- Visible lining for a washbasin's overflow opening.
- Datum: the centre of the opening, on the bowl's surface.
- The opening is 44 × 11 mm with 2.5 mm corner radii. It runs horizontally through a wall 13 mm thick and widens slightly toward the rear.
- The wall leans 10 degrees from upright, its foot toward the user.
- Behind the wall is an open duct, which the trim must not obstruct.
- It must pass 6 L/min with the water no more than 25 mm above the opening's centre.
- It should match a chromed tap and hide the opening's raw edge.
- No load beyond wiping; warm water, soap and bathroom cleaners.
- 3,000 a year, one per basin.

Small, thin and bright, this suits injection-moulded ABS with chrome plating.

A flange 52 × 19 mm covers the opening's edge by 4 mm all round. It is tilted 10 degrees to lie flat on the leaning wall, while the spigot behind it stays horizontal and follows the opening. The spigot is 43.6 × 10.6 mm, 0.2 mm clear on each side, so plating does not make it jam. It reaches in 11 mm and ends inside the wall, short of the duct. Sealant holds it.

The mouth is 40 × 7 mm, or 280 mm². At 6 L/min the water moves at 0.36 m/s and needs about 17 mm of head, within the 25 allowed.

Draft of 1 degree outside and inside lets the part leave the mould. The spigot's wall thins from about 1.7 mm at the flange to 1.3 mm at its tip. The flange's front edge is rounded for wiping.

The part in FreeCAD (millimetres):

```python
"""Overflow trim."""

import math

import FreeCAD as App
import Part
from FreeCAD import Vector

DRAFT = 1
REAR_SLOPE = 10
SLOT_W = 44
SLOT_H = 11
SLOT_R = 2.5
TRIM_W, TRIM_H, TRIM_T, TRIM_R, SPIGOT_L, SPIGOT_WALL, SPIGOT_PLAY = 52, 19, 1.6, 3, 11, 2, 0.2
X = Vector(1, 0, 0)
Y = Vector(0, 1, 0)
Z = Vector(0, 0, 1)
TRIM_SEAT = App.Placement(Vector(0, 0, 0), App.Rotation(X, 90 - REAR_SLOPE))


def rounded_rect(width, height, radius):
    x, y = width / 2, height / 2
    cx, cy = x - radius, y - radius
    return Part.Wire([
        Part.makeCircle(radius, Vector(cx, cy, 0), Z, 0, 90),
        Part.makeLine(Vector(cx, y, 0), Vector(-cx, y, 0)),
        Part.makeCircle(radius, Vector(-cx, cy, 0), Z, 90, 180),
        Part.makeLine(Vector(-x, cy, 0), Vector(-x, -cy, 0)),
        Part.makeCircle(radius, Vector(-cx, -cy, 0), Z, 180, 270),
        Part.makeLine(Vector(-cx, -y, 0), Vector(cx, -y, 0)),
        Part.makeCircle(radius, Vector(cx, -cy, 0), Z, 270, 360),
        Part.makeLine(Vector(x, -cy, 0), Vector(x, cy, 0)),
    ])


def tapered_block(width, height, radius, start, length, draft):
    """Rounded block along +Y from y = start, narrowing by the draft angle."""
    inset = length * math.tan(math.radians(draft))
    near = rounded_rect(width, height, radius)
    far = rounded_rect(width - 2 * inset, height - 2 * inset, radius - inset)
    block = Part.makeLoft([near, far.translated(Z * length)], True, True)
    block.Placement = App.Placement(Y * start, App.Rotation(X, -90))
    return block


def trim_mouth(length):
    return tapered_block(
        SLOT_W - 2 * SPIGOT_WALL,
        SLOT_H - 2 * SPIGOT_WALL,
        SLOT_R - SPIGOT_WALL,
        -2 * TRIM_T,
        length,
        -DRAFT,
    )


# Tapered spigot, cut off at the sloping seat
spigot = tapered_block(
    SLOT_W - 2 * SPIGOT_PLAY,
    SLOT_H - 2 * SPIGOT_PLAY,
    SLOT_R,
    -TRIM_T,
    TRIM_T + SPIGOT_L,
    DRAFT,
)
seat_cutter = Part.makeBox(TRIM_W, TRIM_H, SPIGOT_L, Vector(-TRIM_W / 2, -TRIM_H / 2, 0))
seat_cutter.Placement = TRIM_SEAT
spigot = spigot.cut(seat_cutter)

# Plate on the seat, its sides parallel to Y, with a rounded front edge
plate_face = Part.Face(rounded_rect(TRIM_W, TRIM_H, TRIM_R))
plate_face.Placement = TRIM_SEAT
plate = plate_face.extrude(Y * -TRIM_T)
front = min(plate.Faces, key=lambda face: (face.CenterOfMass - Y * -TRIM_T).Length)
plate = plate.makeFillet(TRIM_T / 2, front.Edges)

trim = spigot.fuse(plate).cut(trim_mouth(2 * SPIGOT_L))

result = trim
Part.show(result)
```
